The palm of a three-finger gripper: objects held by the fingers are pressed against it.

- Three posts carry it. Their ends lie in one plane at radius 22 mm, at 30°, 150° and 270°, each with an M3 thread 6.5 mm long. That plane is the datum.
- A 1 mm rubber pad is bonded to the gripping face, which must have no screw heads standing out.
- The fingers swivel about axes at radius 28 mm, at 90°, 210° and 330°, by up to 68° either way from straight outward. Their moving shelves pass level with the plate, with a flat inner face 9.5 mm from the swivel axis.
- Above the datum plane, tilting yokes come down to 0.45 mm from it.
- Load: 49 N anywhere on the palm.
- Wanted: as much area as the fingers leave free.
- 50 a year.

The outline follows what moves round it, so the plate is milled from flat 6061.

A hub of 18 mm radius carries three lobes toward the fingers and three ears toward the posts. Each lobe has a round end of 8.8 mm radius, centred at 27 mm. With the finger at 68° the shelf still passes about 1 mm away. The ears are 10 mm wide, enough for an M3 countersink.

All the thickness lies below the post plane, because the yokes leave only 0.45 mm above it. At 3 mm the countersinks go 1.7 mm deep and the heads lie flush. M3 × 8 screws reach 5 mm into the posts.

The worst load sits at the end of a lobe, 17.8 mm beyond the hub: 49 N × 17.8 mm / (17.6 × 3² / 6 mm³) = 33 MPa, far below the yield of 6061. Fillets of 2.5 mm ease the inner corners.

The model, in CadQuery:

```python
"""Palm plate. The gripping face lies at z = 0, and the datum, the plane of the post ends, at z = 3."""

import math
import cadquery as cq

FINGER_ANGLES = (90, 210, 330)
SWIVEL_RADIUS = 28


def polar(radius, angle):
    return (radius * math.cos(math.radians(angle)), radius * math.sin(math.radians(angle)))


POST_ANGLES = (30, 150, 270)
POST_RADIUS = 22
PALM_THICKNESS = 3
PALM_HUB, PALM_LOBE, PALM_EAR, PALM_BLEND = 18, 8.8, 5, 5
CLEARANCE = {3: 3.4}
HEAD_SINK = {3: 6.72}


def arm(length, width, angle):
    """A bar with round ends, from the centre of the palm outwards."""
    return (
        cq.Workplane("XY")
        .center(length / 2, 0)
        .slot2D(length + width, width)
        .extrude(PALM_THICKNESS)
        .rotate((0, 0, 0), (0, 0, 1), angle)
    )


POSTS = [polar(POST_RADIUS, a) for a in POST_ANGLES]


def make_palm_plate():
    # The seam of the hub lies inside the first lobe
    palm = (
        cq.Workplane("XY")
        .circle(PALM_HUB)
        .extrude(PALM_THICKNESS)
        .rotate((0, 0, 0), (0, 0, 1), FINGER_ANGLES[0])
    )
    for a in FINGER_ANGLES:
        palm = palm.union(arm(SWIVEL_RADIUS - 1, 2 * PALM_LOBE, a))
    for a in POST_ANGLES:
        palm = palm.union(arm(POST_RADIUS, 2 * PALM_EAR, a))

    palm = (
        palm.edges("|Z")
        .filter(lambda e: abs(math.hypot(e.Center().x, e.Center().y) - PALM_HUB) < 0.01)
        .fillet(PALM_BLEND / 2)
    )
    palm = palm.faces(">Z").edges().chamfer(0.4)

    # Clearance holes for ISO 10642 screws, sunk into the gripping face
    gripping_face = cq.Workplane(cq.Plane(origin=(0, 0, 0), xDir=(1, 0, 0), normal=(0, 0, -1)))
    return (
        palm.copyWorkplane(gripping_face)
        .pushPoints([(x, -y) for x, y in POSTS])
        .cskHole(CLEARANCE[3], HEAD_SINK[3], 90)
    )


result = make_palm_plate()
```
